The nose of a 9.4 kg garden robot rests on one trailing roller. This part joins the roller to the body and lets it swivel.

Datum: the swivel axis at ground level, z up, y toward the trailing side.
- Body: a plain bush, 8.2 mm bore, z 92 to 112. The part turns in it, and drops 10 mm when the nose is lifted.
- Above the bush: an 8 mm push-on washer at z 122, and a cap that is pressed on and seats on the part's end at z 133.
- Roller: 72 mm across, 58 mm wide, 8.3 mm bore through a 40 mm hub. Its middle is at y 26, z 36, its axis along x. Push-on washers hold it at both ends of the hub.
- Body's underside at z 85, in places z 84 from 50 mm off the swivel axis outward. One screw head hangs down to z 82, its near edge 59 mm off that axis. Nothing else stands within 65 mm of it.
- Load at the roller: 120 N upward, with shock.
- Wet grass. 100,000 a year.

A fork would hold the roller from both sides, but it needs an axle and a joint. One rod can be swivel, arm and axle at once: down from the bush, out to the side over the roller, down again and back through its hub.

Bush and washers set the diameter at 8 mm, and the lever has to suit it. The side leg stands 44 mm from the roller's middle, which leaves 11 mm beside the roller. There 120 N gives 5.3 N m, and an 8 mm rod sees 5,300 / 50 = 106 MPa where it is straight. On the inside of the leg's 12 mm bends the curve adds a third, which makes 141 MPa, or 60% of the yield of S235. That still holds.

The arm has to pass between the roller's top at 72 and the body at 85. On its centre line at z 79, it leaves 3 mm below and 2 mm above. All bends have a 12 mm radius, so one tool makes them. Bright rod is smooth enough to run in the bush as it comes, zinc keeps rust off, and 0.5 mm chamfers help the washers on.

The model, in CadQuery:

```python
"""Caster stem."""

import cadquery as cq

TRAIL, STEM_OFFSET, STEM_BEND, STEM_Z, STEM_TOP, STEM_END = 26, 44, 12, 79, 133, 27
ROLLER_R = 36
STEM_PATH = [(0, 0, STEM_TOP), (0, 0, STEM_Z), (STEM_OFFSET, TRAIL, STEM_Z), (STEM_OFFSET, TRAIL, ROLLER_R), (-STEM_END, TRAIL, ROLLER_R)]

path = cq.Wire.makePolygon([cq.Vector(*p) for p in STEM_PATH]).fillet(STEM_BEND)

stem = (
    cq.Workplane("XY", origin=(0, 0, STEM_TOP))
    .circle(4)
    .sweep(path)
    .faces("%PLANE")
    .edges()
    .chamfer(0.5)
)

result = stem
```
